- Lines the hole in a steel lug through which a pin carries one corner of a heavy turning cradle.
- Lug: 50 mm thick, bored 95 mm.
- Pin: 79.75 mm across, in hardened and tempered steel. It needs about 0.3 mm of play in the finished joint, because the welded parts on either side never line up exactly.
- Load: up to 116 kN across the pin, from any side as the cradle turns. Side thrust is taken elsewhere.
- Movement: small rocking and sliding, from heat and uneven lifting.
- Grease arrives from the pin at mid-length.
- The part must be replaceable without touching the lug; 24 a year.

At 116 kN the pressure is 116,000 / (80 x 50) = 29 MPa. For slow rocking with grease, phosphor bronze carries that, and it wears before the pin or the lug does.

The bush uses the lug's full 50 mm and has no flange, as it takes no side thrust. Its outside is 95.1 mm, a 0.1 mm press fit in the lug. Pressing closes the bore by about as much, so it is turned to 80.15 mm to finish near 80.05, which leaves the pin 0.3 mm of play. The wall is then about 7.5 mm.

Chamfers of 1 mm start the bush into the lug and the pin into the bush. Bore and outside are turned from hollow bar in one chucking, which keeps them concentric.

The model, in build123d:

```python
"""Lug bush."""

from build123d import *

SHRINK = 0.1  # interference of the bush in the lug
CRADLE_PIN_D = 80
LUG_T = 50
BUSH_D = 95


def outline(points, mode=Mode.ADD):
    turning = sum(a[0] * b[1] - a[1] * b[0] for a, b in zip(points, [*points[1:], points[0]]))
    Polygon(*(points if turning > 0 else points[::-1]), align=None, mode=mode)


def chamfered(profile):
    """The corners (r, z) of a profile given as (diameter, z) or (diameter, z, chamfer)."""
    corners, points = [Vector(p[0] / 2, p[1]) for p in profile], []
    for k, (given, corner) in enumerate(zip(profile, corners)):
        near = (corners[k - 1], corners[(k + 1) % len(corners)])
        points += [corner + (n - corner).normalized() * given[2] for n in near] if len(given) > 2 else [corner]
    return [(p.X, p.Y) for p in points]


def half_section(profile):
    with BuildSketch(Plane.XZ) as section:
        outline(chamfered(profile))
    return section.sketch


def ring_profile(bore, outside, height, edge=0.5):
    return [(bore, 0, edge), (outside, 0, edge), (outside, height, edge), (bore, height, edge)]


def round_bar(d, start, end, plane=Plane.XY, centres=((0, 0),), mode=Mode.ADD):
    """Bosses or bores square to a plane, between two heights above it."""
    with BuildSketch(plane.offset(start)) as circles:
        with Locations(*centres):
            Circle(d / 2)
    extrude(circles.sketch, amount=end - start, mode=mode)


def bore(d, start, end, plane=Plane.XY, centres=((0, 0),)):
    round_bar(d, start, end, plane, centres, Mode.SUBTRACT)


def turned(profile, *drilled):
    """A turned piece about z, with (diameter, places) for each kind of hole along it."""
    heights = [p[1] for p in profile]
    with BuildPart() as piece:
        revolve(half_section(profile), Axis.Z)
        for d, points in drilled:
            bore(d, min(heights), max(heights), centres=points)
    return piece.part


LUG_BUSH = ring_profile(CRADLE_PIN_D + SHRINK + 0.05, BUSH_D + SHRINK, LUG_T, 1)  # its bore closes as it is pressed in

result = turned(LUG_BUSH)
```
